- Two of these hold a small round rail on the side of a toy robot's arm.
- Each plugs into a pin hole of 4.9 mm, which opens into a groove 7.0 mm below the datum. Its mouth is widened to 6 mm for the first 1 mm.
- Datum: the hole's axis, at the grid plane 0.1 mm above the arm's face.
- The rail is 3.2 mm across, parallel to the face, with its axis 4 mm above the datum.
- The second one is 16 mm further along the rail. Rings on the rail between them begin 2.6 mm from this one's axis.
- The piece slides onto the rail's end; then both are pressed home together, with 90 N at most.
- Bright metal look.
- 120,000 a year.

This is a peg and a clip in one piece. The peg is 4.94 mm across, 0.04 more than the hole. A solid peg would rely on exact size, so a 1.1 mm slit splits it up to the collar and its halves can close. It reaches 7.0 mm, as far as the groove at the hole's end. A 5.8 mm collar fills the widened mouth and sets the depth.

The jaws have a 3.16 mm bore centred 4 mm up, tight by 0.04 mm on the rail. They are 1.4 mm thick and open by 2.2 mm at the top, so they spring but keep the rail in. Their length is 5 mm, which leaves 0.1 mm to the nearest ring.

Slit and bore run in the same direction, so a two-part mould makes both without slides. ABS, metallised.

CAD program (FreeCAD, mm):

```python
"""Peg clip silver."""

import FreeCAD as App
import Part
from FreeCAD import Vector

BEAM = 7.8  # a beam is this wide and thick
HALF = BEAM / 2
HOLE = 4.9
PEG = HOLE + 0.04
COLLAR = 5.8
SLIT = 1.1
BAR_HOLE = 3.16
CLIP_RISE = 4


def slot(middle, length):
    """A round-ended slot along Z, through a pin or peg in Y."""
    r = SLIT / 2
    low = middle - length / 2
    high = middle + length / 2
    a = Vector(-r, -HALF, low + r)
    b = Vector(r, -HALF, low + r)
    c = Vector(r, -HALF, high - r)
    d = Vector(-r, -HALF, high - r)
    wire = Part.Wire([
        Part.Arc(a, Vector(0, -HALF, low), b).toShape(),
        Part.LineSegment(b, c).toShape(),
        Part.Arc(c, Vector(0, -HALF, high), d).toShape(),
        Part.LineSegment(d, a).toShape(),
    ])
    return Part.Face(wire).extrude(Vector(0, 2 * HALF, 0))


def peg(length):
    """A split peg below z = 0."""
    shank = Part.makeCylinder(PEG / 2, length - 0.4, Vector(0, 0, 0.4 - length))
    tip = Part.makeCone(PEG / 2 - 0.3, PEG / 2, 0.4, Vector(0, 0, -length))
    body = shank.fuse(tip).removeSplitter()
    return body.cut(slot(-length, 2 * length - 2))


def clip_jaws(rise):
    """Two jaws round a bar that lies along Y."""
    along = Vector(0, 1, 0)
    jaws = Part.makeCylinder(3, 5, Vector(0, -2.5, rise), along)
    jaws = jaws.fuse(Part.makeBox(4, 5, 2.4, Vector(-2, -2.5, rise - 3.6)))
    jaws = jaws.cut(Part.makeCylinder(BAR_HOLE / 2, 7, Vector(0, -3.5, rise), along))
    jaws = jaws.cut(Part.makeBox(2.2, 7, 4, Vector(-1.1, -3.5, rise)))
    return jaws.removeSplitter()


part = peg(7)
part = part.fuse(Part.makeCylinder(COLLAR / 2, 1.8, Vector(0, 0, -1))).removeSplitter()
part = part.fuse(clip_jaws(CLIP_RISE)).removeSplitter()

result = part
Part.show(result)
```
